A hand lever draws a folding drone arm shut. Coordinates start where the arm's axis meets the joint face: x outward, y left, z up. All pins are upright.

- Pivot: a 4 mm pin at (-5, -26) through a fixed ear 13.8 mm high. The lever swings outward by 45 degrees.
- A hook pin at (14, -26) pulls on the arm with 1.4 kN. Its middle is 6 mm thick and 14 mm long; its journals are 5 mm below and 7 mm above, and reach z = -11.8 and 12. A screw from below draws it tight.
- The arm's sleeve reaches y = -17.5. It carries a lug (x = 0 to 10) and a keeper (x = 21 to 35), both 13.8 mm high. The keeper ends at y = -31.1 and stops the shut lever.
- A catch 6 mm thick slides along x beyond x = 38, between y = -31 and -21. 4 mm pins at x = 49 and 71, y = -26, guide it.
- Outdoor use, 400 a year.

Ear, hook pin, keeper and catch all lie on one line, so the lever becomes a channel that closes over them. Its fork is 14 mm wide as far as x = 38 and then narrows to 6.2 mm, which guides the catch with 0.1 mm a side.

Each fork cheek is 5 mm thick and carries half of the 1.4 kN. Beside the 7 mm bore about 27 mm² is left, so the average stress is 26 MPa, and 6061 will do. The channel's floor lies at y = -31.1 and lands on the keeper, which gives the lever a firm shut position.

The outside steps from 24 to 16 mm high behind the fork, where only the catch is left to hold. The pivot and catch pins are pressed into holes 0.02 mm under size, while the hook pin's two bores have 0.04 mm of play, so that it can be turned for adjustment. The lever is milled, with the pin holes reamed through both cheeks together.

The part in CadQuery (millimetres):

```python
"""Latch lever."""

import cadquery as cq

FORK_GAP = 14
SMALL_R = 3.2
FINE_R = 2.1
LEVER_PIN, HOOK_PIN, PIN_D = (-5, -26), (14, -26), 4
JOURNALS = (5, 7)
JOURNAL_PLAY = 0.04
PIN_MOUTH, PIN_RECESS = 4.6, 7
PIN_PRESS = 0.02
LEVER_BACK, LEVER_STEP, LEVER_TIP = -10, (40, 45), 88
LEVER_OUT, LEVER_FLOOR, LEVER_IN = -33.5, -31.1, -21
LEVER_H, LEVER_TAIL_H, FORK_END = 24, 16, 38
CATCH_GAP = 6.2
CATCH_PINS = (49, 71)


def facing(y):
    """The sketch plane (x, z) at y; it looks along -y."""
    return cq.Workplane("XZ", origin=(0, y, 0))


def stepped_strip(start, step, end, wide, narrow):
    """The corners of a strip along x that narrows between the two values of step."""
    half = [(start, wide / 2), (step[0], wide / 2), (step[1], narrow / 2), (end, narrow / 2)]
    return half + [(x, -z) for x, z in reversed(half)]


def lever_side():
    return (
        facing(LEVER_IN)
        .polyline(stepped_strip(LEVER_BACK, LEVER_STEP, LEVER_TIP, LEVER_H, LEVER_TAIL_H))
        .close()
        .extrude(LEVER_IN - LEVER_OUT)
        .edges("|Y and (not <X) and (not >X)")
        .fillet(SMALL_R)
    )


def lever_channel():
    depth = LEVER_IN - LEVER_FLOOR
    fork = (
        facing(LEVER_IN)
        .moveTo((LEVER_BACK - 8 + FORK_END) / 2, 0)
        .rect(FORK_END - LEVER_BACK + 8, FORK_GAP)
        .extrude(depth)
        .edges("|Y and >X")
        .fillet(FINE_R)
    )
    catch = (
        facing(LEVER_IN)
        .moveTo((LEVER_BACK + LEVER_TIP) / 2, 0)
        .rect(LEVER_TIP - LEVER_BACK + 16, CATCH_GAP)
        .extrude(depth)
    )
    return fork.union(catch)


LEVER_PINS = [(*LEVER_PIN, LEVER_H / 2, PIN_RECESS)] + [(x, HOOK_PIN[1], LEVER_TAIL_H / 2, mouth) for x, mouth in zip(CATCH_PINS, (PIN_MOUTH, PIN_RECESS))]

lever = lever_side().cut(lever_channel())
for x, y, top, mouth in LEVER_PINS:
    lever = (
        lever.copyWorkplane(cq.Workplane("XY", origin=(0, 0, top)))
        .pushPoints([(x, y)])
        .cskHole(PIN_D - PIN_PRESS, mouth, 90)
    )
for journal, length in zip(JOURNALS, (-LEVER_H, LEVER_H)):
    lever = lever.cut(
        cq.Workplane("XY").moveTo(*HOOK_PIN).circle((journal + JOURNAL_PLAY) / 2).extrude(length)
    )

result = lever
```
